Two casters of a small cart are bolted under one cross beam that rocks, so that the cart rests on three points. This block, below the beam, joins it to the pivot pin, which brings down the cart's weight.

- The pin is 15.875 mm in diameter and lies along the cart, between two fixed steel legs 172.4 mm apart. Its axis is 12.7 mm below the beam's underside.
- The beam is 82.55 mm wide along the pin, 12.7 mm thick and can be threaded.
- Load: 1.2 kN upward from the casters. Their contact points can lie 30 mm ahead of or behind the block's middle.
- Motion: 2° each way, often, on dry indoor floors, with no greasing.
- Along the pin the block may float 1 mm at most.
- Room: 45 mm to each side of the pin, 30 mm below it.
- Need: 30 a year.

The load sits off centre by up to 30 mm along the pin, a moment of 36 N m, so the bearing points should lie far apart. I make the block nearly as long as the gap: 169.5 mm, with a flanged polymer bush pressed in each end. Two 1 mm flanges leave 0.9 mm of float.

The bushes' middles are 154 mm apart. Each takes 600 N, and the moment adds 234 N at one of them: 834 N over 16 × 17 mm is 3.1 MPa, light for a dry bush that only rocks.

The material is 44.45 × 25.4 mm aluminium flat bar, sawn to length. Half its height is the 12.7 mm that the pin's axis needs, so the sides stay as they come. The 18 mm bore runs right through and is reamed in one pass, which puts both bushes in line; both mouths are countersunk to lead them in. It leaves 3.7 mm of wall above and below.

Four 6.6 mm holes beside the bore take M6 screws up into the beam. The pin pushes the block away from the beam, so these screws carry the load in tension: 300 N each, and about 320 N more at one end from the moment, which is light for M6.

The model, in OpenSCAD:

```openscad
// Pivot block.

$fn = 96;

eps = 0.01;
SIDES = [-1, 1];
CLEAR = 6.6;  // M6 clearance
PIVOT_BLOCK = [44.45, 169.5, 25.4];
PIVOT_SCREWS = [for (s = SIDES) for (t = SIDES) [s * 15.5, t * 28]];
BUSH_D = 18;
SUNK_D = BUSH_D + 1;
LEAD_D = BUSH_D - 0.5;  // small end of the lead-in cone, inside the bore

module pivot_holes() {
    for (p = PIVOT_SCREWS)
        translate(p)
            cylinder(d = CLEAR, h = PIVOT_BLOCK[2] + 2 * eps, center = true);
}

module pivot_bore() {
    rotate([90, 0, 0])
        cylinder(d = BUSH_D, h = PIVOT_BLOCK[1] + 2 * eps, center = true);

    // the bore's 90 degree lead-in at each end
    lead = (SUNK_D - LEAD_D) / 2;
    for (s = SIDES)
        rotate([-90 * s, 0, 0])
            translate([0, 0, PIVOT_BLOCK[1] / 2 - lead])
                cylinder(d1 = LEAD_D, d2 = SUNK_D + 2 * eps, h = lead + eps);
}

difference() {
    cube(PIVOT_BLOCK, center = true);
    pivot_holes();
    pivot_bore();
}
```
